The hood bridges the top of a wafer-cassette nest and carries two arms with a hold-down between them. Its height is set on assembly with a gauge cassette.

Everything is measured from the middle plane, the hinge axis and the cross plate's top, nest upright; behind means away from the door.

- Height: underside 215.5 mm up, to be set 2.5 mm either way.
- Rails: front faces 12 mm in front of the axis, tops 203 mm up; M3 threads 70.5 mm out each side, 183 and 196 mm up.
- Arms: 8 mm wide, under the hood, 105.5 mm out; M3 threads 58 and 80 mm behind. From 95 mm behind they rise above the underside.
- Hold-down: 180 mm wide, nearest edge 70 mm behind, swinging through the hood's level.

Worst load is a hand's 100 N downwards, 142 mm behind. Hands rub it; vacuum and alcohol wiping, no paint. Make 150 a year.

A flat top and a front leg are all this needs, so it is one sheet, laser-cut and bent once. I use 5052-H32, which takes an inside radius of one thickness; 6061-T6 would be likely to crack there. Nickel plating protects it where hands rub.

The leg has four upright slots, 3.4 mm wide, that allow 2.75 mm of setting either way. It is arched between the rails.

The slots also set the thickness. A hand's 100 N acts 155.6 mm from the leg. If all of that moment reached the upper slots, the two sides would see 15,560 / 90.4 mm³ = 172 MPa in 3.2 mm sheet, against a yield of 193 MPa. At 3 mm it would be 196 MPa. The margin is small, so this is to be tested.

The rear edge has a notch 183 mm wide for the hold-down, which leaves 1.5 mm at each side and 2 mm at its edge. The prongs beside it lie over the arms and end 5 mm before these rise.

The model, in CadQuery:

```python
"""Hood, nest upright.

Z counts up from the hood's underside, which lies HOOD_Z above the cross plate's top.
Y counts from the hinge axis toward the door, so FRONT and BACK in the names are the reverse of the brief's front and behind.
"""

import cadquery as cq

CLEAR = {3: 3.4, 4: 4.5, 5: 5.5, 6: 6.6}
RAIL_BACK = 12
RAIL_Z = 18
RAIL_HOLE_X = 70.5
HOOD_SCREWS = (165, 178)
HOOD_Z = 215.5
HOOD_T, HOOD_FRONT, HOOD_LEG, HOOD_SLOT = 3.2, -90, -41, 5.5
HOOD_SECTION = [
    (HOOD_FRONT, 0),
    (RAIL_BACK, 0, HOOD_T),
    (RAIL_BACK, HOOD_LEG),
    (RAIL_BACK + HOOD_T, HOOD_LEG),
    (RAIL_BACK + HOOD_T, HOOD_T, 2 * HOOD_T),
    (HOOD_FRONT, HOOD_T),
]
HOOD_HALF = [(90, 16), (90, 8), (102, -12, 60), (111, -44, 40), (111, HOOD_FRONT, 2), (91.5, HOOD_FRONT, 2), (91.5, -68, 4)]
ARCH_HALF = [(120, 5), (120, -3.5), (90, -3.5), (82, -19), (74.5, HOOD_LEG, 3), (61, HOOD_LEG, 2), (54, -33, 2), (54, -13.5, 13)]
ARM_X = 105.5
ARM_SCREWS = (-58, -80)


def outline(corners):
    """A polygon, rounded at the corners that have a radius."""
    sketch = cq.Sketch().polygon([c[:2] for c in corners + corners[:1]])
    for u, v, radius in (c for c in corners if len(c) == 3):
        sketch = sketch.reset().vertices(cq.NearestToPointSelector((u, v, 0))).fillet(radius)
    return sketch.reset()


def both(half):
    return half + [(-u, *rest) for u, *rest in reversed(half)]


hood = cq.Workplane("YZ").placeSketch(outline(HOOD_SECTION)).extrude(115, both=True)
hood = hood.intersect(cq.Workplane("XY").placeSketch(outline(both(HOOD_HALF))).extrude(50, both=True))
hood = hood.intersect(cq.Workplane("XZ").placeSketch(outline(both(ARCH_HALF))).extrude(100, both=True))

slots = (
    cq.Workplane("XZ")
    .pushPoints(both([(RAIL_HOLE_X, RAIL_Z + z - HOOD_Z) for z in HOOD_SCREWS]))
    .slot2D(HOOD_SLOT + CLEAR[3], CLEAR[3], 90)
    .extrude(100, both=True)
)
arm_holes = (
    cq.Workplane("XY")
    .pushPoints(both([(ARM_X, y) for y in ARM_SCREWS]))
    .circle(CLEAR[3] / 2)
    .extrude(HOOD_T)
)

result = hood.cut(slots).cut(arm_holes)
```
